A short-range lidar must look round the left front corner of a street-sweeping robot, so it stands on a small shelf outside the nose. Design the shelf. Datum: the lidar's axis, 1,474 ahead of the rear axle, 545 left of the middle. The shelf's underside is 398 above the road, and it points 58° to the left of straight ahead.

- The nose is painted ABS, curved both ways; its surface is supplied. Its lower edge is 414 above the road here. The shelf is bonded to it.
- Lidar: 65 across, 0.25 kg, glued in. Its window starts 8 above its foot and must see over the shelf.
- Two 5 mm leads leave under the lidar toward the nose, and pass under its lower edge.
- A rubber contact edge, 38 high, comes along the nose, runs round the shelf's outer face and goes on along the nose. It can't bend tighter than 35 mm radius.
- Sun, rain; 100 a year.

The back of the shelf has to match a doubly curved skin. At 100 a year I print it in ABS, which bonds and paints like the nose, and take the nose's surface out of it with 0.09 mm left for the glue. Print and nose both stray by more than that, so the glue has to be one that fills gaps of up to 1 mm, and both faces are kept bare of paint where it goes. The nose ends 16 mm above the shelf's underside, so only the upper 20 mm of the shelf's back is bonded. That is about 34 cm², ample for half a kilogram of shelf and lidar.

The shelf is 36 mm high, so the contact edge has a wall behind all but 2 mm of its height. In plan it widens toward the nose for more bonded area, and its outer corners have a radius of 38 mm, which the rubber can follow. If the sides ran straight into the nose, they would turn it by about 65° and 50° in sharp inner corners, which it can't follow. So each side runs out along the nose in a wing, with a hollow bend of 50 mm radius. The edge is 12 mm thick, so even its face bends no tighter than 38 mm there.

The wings end 1.5 mm thick at the top, which still prints well. The nose leans outward as it rises, so the wing on the robot's front is up to 5 mm thick at the nose's lower edge. Beyond each wing's end this step is filled with polyurethane adhesive, run out over 40 mm, so that the edge has a wall there too. I ask the contact edge's designer to lead it round these bends, which lie up to 9 mm outside the sharp corners.

On top is a recess of 65.3 mm, 4 mm deep. It centres the lidar and leaves the window 4 mm above the rim. An 18 mm hole under it meets a groove, 9 mm wide and 27 mm high, in which the two leads run inward one above the other. They take 10 mm of the 16 mm that are open under the nose's edge.

The piece is printed standing on its underside. The groove is open there, and its roof is a 9 mm bridge that needs no support.

The model, in FreeCAD:

```python
"""Ear left."""

import math

import FreeCAD as App
import Part
from FreeCAD import Vector

HULL = [  # height, tail, nose, half width, length of the nose's rounding, its fullness
    (60, -555, 1470, 566, 360, 5.0), (230, -555, 1500, 568, 360, 5.0), (400, -555, 1538, 570, 360, 5.0), (540, -552, 1557, 567, 360, 5.0),
    (650, -546, 1563, 562, 360, 5.0), (720, -540, 1553, 559, 365, 4.9), (790, -533, 1492, 557, 380, 4.7), (880, -523, 1398, 554, 430, 4.4),
    (980, -512, 1285, 550, 520, 4.1), (1065, -502, 1165, 546, 620, 3.9), (1104, -498, 1099, 543.5, 670, 3.8), (1126, -540, 1058, 542, 695, 3.75),
    (1146, -539, 1018, 540.5, 712, 3.7), (1175, -537, 955, 536, 720, 3.6), (1222, -534, 835, 524, 710, 3.5), (1266, -524, 675, 497, 630, 3.4), (1295, -490, 475, 452, 480, 3.3),
    (1303, -450, 320, 422, 340, 3.2), (1305, -405, 200, 385, 230, 3.2)]
TAIL_RUN, TAIL_FULL = 210, 6
TAPERS = ((650, 900, 0.055), (-250, -290, 0.025))  # the plan narrows from x, over a length, by this share
EAR_X, EAR_Y, EAR_R, EAR_Z, EAR_H, CORNER_LIDAR_D = 1474, 545, 44, 398, 36, 65
X = Vector(1, 0, 0)
Z = Vector(0, 0, 1)


def polar(r, angle):
    return r * math.cos(math.radians(angle)), r * math.sin(math.radians(angle))


def outline(corners):
    """A face through corners (x, y) or (x, y, radius)."""
    points = [Vector(c[0], c[1], 0) for c in corners]
    bends = []
    for k, corner in enumerate(corners):
        p = points[k]
        if len(corner) == 2:
            bends.append([p])
            continue
        radius = corner[2]
        back = (points[k - 1] - p).normalize()
        ahead = (points[(k + 1) % len(points)] - p).normalize()
        half_angle = back.getAngle(ahead) / 2
        run = radius / math.tan(half_angle)
        middle = p + (back + ahead).normalize() * (radius / math.sin(half_angle) - radius)
        bends.append([p + back * run, middle, p + ahead * run])

    edges = []
    for before, bend in zip([bends[-1]] + bends, bends):
        edges.append(Part.LineSegment(before[-1], bend[0]).toShape())
        if len(bend) > 1:
            edges.append(Part.Arc(*bend).toShape())
    return Part.Face(Part.Wire(edges))


def faired(rows):
    """Twice as many rows, on the fair curves that the given ones pull."""
    middles = [[(p + q) / 2 for p, q in zip(a, b)] for a, b in zip(rows, rows[1:])]
    corners = [[(p + 2 * q + r) / 4 for p, q, r in zip(a, b, c)] for a, b, c in zip(middles, rows[1:], middles[1:])]
    return [rows[0], *(r for pair in zip(middles, [*corners, rows[-1]]) for r in pair)]


def waterline(z, tail, nose, half, run, full):
    """Points round the hull at one height, from the middle of the tail."""
    def quarter(tip, length, power):
        rays = [polar(1, 90 * (k / 14 + 0.06 * math.sin(math.pi * k / 7))) for k in range(15)]
        return [(tip - length + length * c / (r := (abs(c) ** power + s ** power) ** (1 / power)), half * s / r) for c, s in rays]

    front, rear = quarter(nose, run, full), quarter(tail, -TAIL_RUN, TAIL_FULL)
    between = [(rear[-1][0] + (front[-1][0] - rear[-1][0]) * k / 8, half) for k in range(1, 8)]
    left = [(x, y * (1 - sum(share * max((x - start) / length, 0) ** 2 for start, length, share in TAPERS))) for x, y in rear + between + front[::-1]]
    return [Vector(x, y, z) for x, y in left + [(x, -y) for x, y in left[-2:0:-1]]]


def hull(depth=0):
    """The body's outer shape, lofted through its waterlines; with depth, the surface that lies so far inside."""
    lines, knots, wires = [waterline(*row) for row in faired(HULL)], [0.0], []
    for j in range(len(lines[0])):
        knots.append(knots[-1] + math.sqrt(math.prod((line[j] - line[j + 1 - len(line)]).Length for line in (lines[16], lines[-1]))))
    for k, line in enumerate(lines):
        moved = []
        for j, p in enumerate(line):
            def along(a, b):
                if p is a or p is b:
                    return b - a
                return (p - a).normalize() * (b - p).Length + (b - p).normalize() * (p - a).Length

            if k == len(lines) - 1:
                inward = Vector(0, 0, -1)
            else:
                inward = along(line[j - 1], line[(j + 1) % len(line)]).cross(along(lines[max(k - 1, 0)][j], lines[k + 1][j]))
                inward = Vector(inward.x, inward.y, inward.z if k else 0).normalize()
            moved.append(p + inward * depth)
        curve = Part.BSplineCurve()
        curve.interpolate(Points=moved, PeriodicFlag=True, Parameters=knots)
        wires.append(Part.Wire([curve.toShape()]))
    return Part.makeLoft(wires, True, False, False, 8)


EAR_WAY, EAR_BEND, GLUE_LINE = Vector(*polar(1, -58)), 50, 0.09  # the contact edge follows EAR_BEND from the nose onto the shelf


def ear_place(side):
    return App.Placement(Vector(EAR_X, side * EAR_Y, EAR_Z), App.Rotation(X, Vector(EAR_WAY.x, -side * EAR_WAY.y, 0)))


def make_ear_right():
    """The shelf at the nose's corner that carries a short-range lidar. Printed and bonded on. Its two wings lead the contact edge off the nose and back."""
    part = outline([(-100, -86), (-52.8, -86), (-41, -55.8, EAR_BEND), (EAR_R, -EAR_R + 3, EAR_R - 6),
                    (EAR_R, EAR_R - 3, EAR_R - 6), (-47, 56.8, EAR_BEND), (-62, 80), (-100, 80)]).extrude(Z * EAR_H)
    part = part.cut(Part.makeCylinder(9, EAR_H))
    part = part.cut(Part.makeBox(120, 9, EAR_H - 9, Vector(-120, -4.5, 0)))
    part = part.cut(hull(-GLUE_LINE).transformed(ear_place(-1).inverse().toMatrix()))
    part = part.cut(Part.makeCylinder((CORNER_LIDAR_D + 0.3) / 2, 10, Vector(0, 0, EAR_H - 4)))
    return part.removeSplitter()


shape = make_ear_right()

result = shape.mirror(Vector(0, 0, 0), Vector(0, 1, 0))
Part.show(result)
```
